This body joins a drone's spray pipe to its tip and must stop dripping when the pump stops. The datum is the pipe's lower end face, 73 mm above the ground. The pipe is threaded M12 × 1, seals on an O-ring 5 mm inside and 3 mm thick, and has a lock nut whose underside is 7 mm above the datum. A bought shut-off cartridge, M6 × 0.75, screws in from the side; it takes liquid at its neck and passes it out at its nose, 6.6 mm in. The flat-fan tip has a 15 × 2 mm flange and a 1.5 mm gasket, and is held up by an M20 × 1 cap, 9 mm deep from its rim to its seat. A key plate 5 mm thick lies between that seat and the flange; its tabs, 3.75 mm wide, set the fan across the flight path, though the cartridge points out at 45° to it. Flow is 0.6 L/min of chemicals at 3 bar; 1,600 a year.

All liquid has to pass the cartridge, so no bore runs straight through. A 2 mm hole leads from under the pipe to the cartridge's neck. A 3 mm hole on the far side leads from its nose to an 8 mm chamber over the tip. In the smaller hole, 0.6 L/min moves at 3.2 m/s, which costs about 0.08 bar: half a velocity head of 0.05 bar at the entry and a whole one at the exit.

The body is turned from acetal bar, which takes fine threads and does not corrode, then cross-drilled. It is 45 mm long and 17 mm across, widening to a 24 mm shoulder that the cap meets.

The pipe's socket ends 2.4 mm below the pipe, squeezing the 3 mm O-ring by a fifth. The 15.5 mm tip recess does the same to the gasket.

Two pairs of notches, 4 mm wide and 3 mm deep, cross the lower rim at 45° to the cartridge. On any arm one pair lies across the flight path, so one body serves all four. The wall beside the cap's thread is thin, about 1.45 mm at the thread's relief, so the cap is tightened by hand.

The model, in CadQuery:

```python
"""Nozzle body. The only way from lance to tip leads through the anti-drip valve.

Heights count from the ground: the datum, the lower end of the lance (the spray pipe), is at z = 73. The valve points to +x.
"""

import cadquery as cq

ARM_ANGLES = (315, 225, 135, 45)  # front right, front left, rear left, rear right
LANCE_D = 12
NUT_D = 15.5
FINE_PITCH = 1
NOZZLE_TOP, NOZZLE_D, NOZZLE_FOOT, NOZZLE_END, NOZZLE_BORE, NOZZLE_TAP, NOZZLE_CORE = 80, 17, 41, 35, 8, 72.2, 70.6
TIP_FLANGE = 2
TIP_SEAL_T = 1.5
CAP_D = 24
CAP_THREAD = 20
CAP_SEAT = 32
TIP_BORE = 15.5
KEY_T = 5
KEY_NOTCH = 4
KEY_NOTCH_H = 3
VALVE_Z, VALVE_FACE = 65.5, 7.2
VALVE_THREAD = 6
VALVE_TAP = 5.3
VALVE_CORE = 5.2
VALVE_DEPTH = 6.6
VALVE_FEED, VALVE_DRAIN, VALVE_THROAT, CHAMBER_TOP = (1.7, 2), (-2.4, 3), 2.5, 60  # x and diameter of the ways to and from the valve


def rod(d, z0, z1, x=0):
    """An upright cylinder between two heights."""
    return cq.Workplane("XY", origin=(x, 0, z0)).circle(d / 2).extrude(z1 - z0)


SPOT_D = 9
NOZZLE_RELIEF = (CAP_THREAD - 1.6, 1.5)
TIP_SEAT = CAP_SEAT + KEY_T
TIP_ROOF = TIP_SEAT + TIP_FLANGE + 0.8 * TIP_SEAL_T

body = (
    cq.Workplane("XZ")
    .moveTo(0, NOZZLE_TOP)
    .lineTo(NUT_D / 2, NOZZLE_TOP)
    .lineTo(NOZZLE_D / 2, NOZZLE_TOP - 2)
    .lineTo(NOZZLE_D / 2, 60)
    .radiusArc((CAP_D / 2, NOZZLE_FOOT + 2), -70)
    .lineTo(CAP_D / 2, NOZZLE_FOOT)
    .lineTo(NOZZLE_RELIEF[0] / 2, NOZZLE_FOOT)
    .lineTo(NOZZLE_RELIEF[0] / 2, NOZZLE_FOOT - NOZZLE_RELIEF[1])
    .lineTo(CAP_THREAD / 2, NOZZLE_FOOT - NOZZLE_RELIEF[1])
    .lineTo(CAP_THREAD / 2, NOZZLE_END + 0.6)
    .lineTo(CAP_THREAD / 2 - 0.6, NOZZLE_END)
    .lineTo(0, NOZZLE_END)
    .close()
    .revolve(360, (0, 0, 0), (0, 1, 0))
)
body = body.cut(rod(NOZZLE_BORE, NOZZLE_END, CHAMBER_TOP))
body = body.cut(rod(TIP_BORE, NOZZLE_END, TIP_ROOF))

# the tip key takes the pair of notches that lies across the flight
notch = cq.Workplane("XY", origin=(0, 0, NOZZLE_END)).rect(CAP_D, KEY_NOTCH).extrude(KEY_NOTCH_H)
for angle in ARM_ANGLES[:2]:
    body = body.cut(notch.rotate((0, 0, 0), (0, 0, 1), angle))

body = body.cut(rod(LANCE_D, NOZZLE_TAP, NOZZLE_TOP))
body = body.cut(rod(LANCE_D - FINE_PITCH, NOZZLE_CORE, NOZZLE_TOP))

valve = cq.Workplane("YZ", origin=(VALVE_FACE, 0, VALVE_Z))
for d, depth in ((VALVE_THREAD, VALVE_TAP), (VALVE_CORE, VALVE_DEPTH), (VALVE_THROAT, VALVE_FACE - VALVE_DRAIN[0])):
    body = body.cut(valve.circle(d / 2).extrude(-depth, combine=False))
body = body.cut(rod(VALVE_FEED[1], VALVE_Z, NOZZLE_CORE, VALVE_FEED[0]))
body = body.cut(rod(VALVE_DRAIN[1], CHAMBER_TOP, VALVE_Z + VALVE_DRAIN[1] / 2, VALVE_DRAIN[0]))
body = body.cut(valve.circle(SPOT_D / 2).extrude(2, combine=False))

result = body
```
